Two cords bend a robot's wrist by pulling on opposite sides of this piece. Angles are about the wrist axis, from the fingers toward the palm side.
- Working radius 8 mm, 1 mm cord, doubled on each side. A muscle pulls up to 430 N on the back side, a spring up to 155 N on the palm side. The net torque reaches 2.7 Nm.
- The muscle's cord ends in a 4.2 mm knot that must stay put when slack; the spring's loops round a 2 mm pin. Both are renewed with the wrist assembled.
- Two hand ribs, inner faces 11.56 mm apart, have 8 mm centre holes and take 2 mm dowels at radius 5.8, at 90° and 205°.
- The bearings' inner rings are 15.8 mm apart.
- A 5.99 mm axle, with a flat facing 28°, must turn with it.
- A fixed stop stands 12.4 mm from the axis.
- 20 a year.

The piece is round about the axle, so I turn it from 6061-T6 and drill the rest in a jig. The rim is 23 mm across, clear of the stop, and 11.56 mm wide to fill the space between the ribs. Hubs of 7.8 mm pass through the ribs to a total of 15.65 mm, which leaves 0.15 mm of end play between the bearings.

A 2.2 mm groove with its floor at 7.5 mm radius lets the doubled cord's strands lie on it side by side, both with their centres at 8 mm. They need 2 mm: in a 1.5 mm groove the second would ride up to about 8.9 mm and the pair would pull at 8.4 mm on average. The spring's cord goes under a cross pin at 9.7 mm radius, where 1.2 mm is open above the floor. Its other strand comes back over the pin and meets the floor only some 48° further round. With the wrist 45° forward the cord leaves the drum right at the pin, one strand at 8.2 mm and the other at 11.2 mm, so there the spring pulls at 9.7 mm on average. That misses the 8 mm asked for, though it adds torque where the spring is weakest. The muscle's knot is pressed into a 4 mm pocket, which grips it. Both are reached from the rim.

The dowels are 9.8 mm apart, so 2.7 Nm loads each with about 280 N. They are pressed in, between the bore and the groove's floor. Two M2.5 screws from the rim bear on the axle's flat.

CAD program (build123d, mm):

```python
"""Wrist drum."""

import math
from collections import namedtuple
from build123d import *

SHEET_T = 1.52
M25 = 2.5
PIN_TIGHT = 1.98
PIN_FREE = 2.03
LEAD_IN = 0.3
Finger = namedtuple("Finger", "x y fan first middle middle_travel spring")  # the knuckle's place in the hand, link lengths
FINGERS = {
    "Index": Finger(85, 31, 3, 35.5, 27, 75, "Return spring"),
    "Middle": Finger(86.5, 10, 0, 39.5, 31, 90, "Return spring"),
    "Ring": Finger(84, -10, 0, 30, 27, 90, "Return spring"),
    "Little": Finger(78, -30, -2, 23.5, 23, 75, "Little return spring"),
}
GAP = 5.4  # between a finger's side plates
FINGER_W = GAP + 2 * SHEET_T
POST_EDGE = 0.2


def polar(r, angle, about=(0, 0)):
    return about[0] + r * math.cos(math.radians(angle)), about[1] + r * math.sin(math.radians(angle))


BAY = 2 * FINGERS["Middle"].y - FINGER_W  # between the two wrist ribs
DRUM_D = 23
CORD_R = 8
CORD_D = 1
CORD_GROOVE = 2.2  # the doubled cord's strands lie side by side on its floor
DRUM_PINS = [polar(5.8, 90), polar(5.8, 205)]
DRUM_SCREW_ANGLE = 28
DRUM_SCREW_Z = 3.2
CORD_PIN_AT = polar(9.7, 47)  # across the groove; the spring's cord is threaded under it
KNOT_POCKET = (4, 5.7)
HUB_D, WRIST_PLAY = 7.8, 0.15  # the drum's hubs pass through the ribs and run between the bearings' inner rings; end play
AXLE_D = 6
BEARING_FLANGE = (15, 1.1)
FOREARM_GAP = 18


def bore(at, way, d, depth):
    """The room of a drilled hole."""
    return Solid.make_cylinder(d / 2, depth, Plane(origin=at, z_dir=way))


def lead_in(at, way, d):
    """The chamfer at the mouth of a bore."""
    return Solid.make_cone(d / 2 + LEAD_IN, d / 2, LEAD_IN, Plane(origin=at, z_dir=way))


def holes(d, *centres):
    with BuildSketch() as circles:
        with Locations(*centres):
            Circle(d / 2)
    return circles.sketch


def radial(r, angle, z):
    """Mouth and direction of a hole drilled toward the z axis."""
    return (*polar(r, angle), z), (*polar(-1, angle), 0)


HUBS_L = FOREARM_GAP - 2 * BEARING_FLANGE[1] - WRIST_PLAY

with BuildPart() as drum:
    Cylinder(DRUM_D / 2, BAY)
    chamfer(drum.edges().filter_by(GeomType.CIRCLE), LEAD_IN)
    Cylinder(HUB_D / 2, HUBS_L)
    ends = drum.edges().group_by(Axis.Z)
    chamfer(ends[0] + ends[-1], POST_EDGE)
    Cylinder(AXLE_D / 2, HUBS_L, mode=Mode.SUBTRACT)
    add([lead_in((0, 0, s * HUBS_L / 2), (0, 0, -s), AXLE_D) for s in (-1, 1)], mode=Mode.SUBTRACT)
    with BuildSketch():
        Circle(DRUM_D)
        Circle(CORD_R - CORD_D / 2, mode=Mode.SUBTRACT)
    extrude(amount=CORD_GROOVE / 2, both=True, mode=Mode.SUBTRACT)
    extrude(holes(PIN_TIGHT, *DRUM_PINS), amount=BAY, both=True, mode=Mode.SUBTRACT)
    extrude(holes(PIN_FREE, CORD_PIN_AT), amount=BAY, both=True, mode=Mode.SUBTRACT)
    add(bore(*radial(DRUM_D / 2, 0, 0), *KNOT_POCKET), mode=Mode.SUBTRACT)
    for z in (-DRUM_SCREW_Z, DRUM_SCREW_Z):
        add(bore(*radial(DRUM_D / 2, DRUM_SCREW_ANGLE, z), M25, DRUM_D / 2), mode=Mode.SUBTRACT)

result = drum.part
```
